The arm links a float to the rotor of a fuel level sender and also meets the end stops. Positions are from the pivot axis at the housing's back: x right, y up, z forward.

- Bushing: 2.5 mm bore from z 8.8 to 12.2, funnel to z 14.
- Rotor: driven without slip or adjustment between z 2.2 and 7.5.
- Stop posts: 4.6 mm across, z 11 to 20, at (17.8, −15) and (17.8, 17.6).
- Float: 26.5 mm across, 46 mm long, its middle 112 mm from the pivot on the side away from the posts, at z 54. It has a 2.5 mm bore and a 2.6 mm slot, square to each other, each 4.8 mm from its axis and 5 mm behind its middle. A push-on washer for 2.4 mm wire holds it.
- Load: 2 N at the float, against either stop.
- Room: 145 mm round the pivot, z up to 90.
- Petrol and ethanol.
- Yearly need: 100,000.

One piece of 2.4 mm stainless spring wire does every job, bent by CNC from coil. A short leg runs out between the posts. A hairpin then turns the wire back over the pivot to the float, so the stops act 23 mm or more from the axis.

The long leg is loaded most beside the elbow: 2 N × 142 mm / 1.36 mm³ is about 210 MPa, well within spring wire. All bends have a 4.8 mm centreline radius, which is 1.5 diameters inside, so one tool makes them all.

The long leg climbs at 9.5°, which carries the float forward of the housing. The last bend fits the float's slot and bore, and its 19.5 mm leg leaves room beyond the float for the washer. At the pivot's end, a flat 0.4 mm deep and 5.3 mm long drives the rotor and sets its angle.

The model, in OpenSCAD:

```openscad
// Arm.

$fn = 96;

WIRE = 2.4; SHORT_LEG = 26; LONG_LEG = 141.5; LAST_LEG = 19.5;
BEND_R = 4.8; LEG_Z = 17.1; RISE = 9.5; TWIST = 9;  // its bends in depth
ARM_END_Z = 2.2; FLAT_L = 5.3; FLAT_DEPTH = 0.4; END_CHAMFER = 0.2;
eps = 0.01;

// Straight wire along +z; children continue from its far end
module leg(length) {
    translate([0, 0, -eps])
        cylinder(d = WIRE, h = length + 2 * eps);
    translate([0, 0, length])
        children();
}

// Straight wire along +z that starts with a chamfered end
module end_leg(length) {
    rotate_extrude()
        polygon([
            [0, 0],
            [WIRE / 2 - END_CHAMFER, 0],
            [WIRE / 2, END_CHAMFER],
            [WIRE / 2, length + eps],
            [0, length + eps]
        ]);
    translate([0, 0, length])
        children();
}

// Bend from +z towards +x; children continue along the new heading
module bend(angle) {
    translate([BEND_R, 0, 0]) {
        rotate([90, 0, 180])
            rotate_extrude(angle = angle)
                translate([BEND_R, 0])
                    circle(d = WIRE);
        rotate([0, angle, 0])
            translate([-BEND_R, 0, 0])
                children();
    }
}

module arm() {
    translate([0, 0, ARM_END_Z])
        end_leg(LEG_Z - BEND_R - ARM_END_Z)
        bend(90)
        rotate(180)
        leg(SHORT_LEG - BEND_R)
        bend(180 - RISE)
        leg(LONG_LEG)
        rotate(TWIST - 90)
        bend(90)
        translate([0, 0, LAST_LEG])
        mirror([0, 0, 1])
        end_leg(LAST_LEG);
}

// Flat that drives the rotor
module flat() {
    translate([FLAT_DEPTH - WIRE / 2 - WIRE, -WIRE / 2, ARM_END_Z - eps])
        cube([WIRE, WIRE, FLAT_L + eps]);
}

difference() {
    arm();
    flat();
}
```
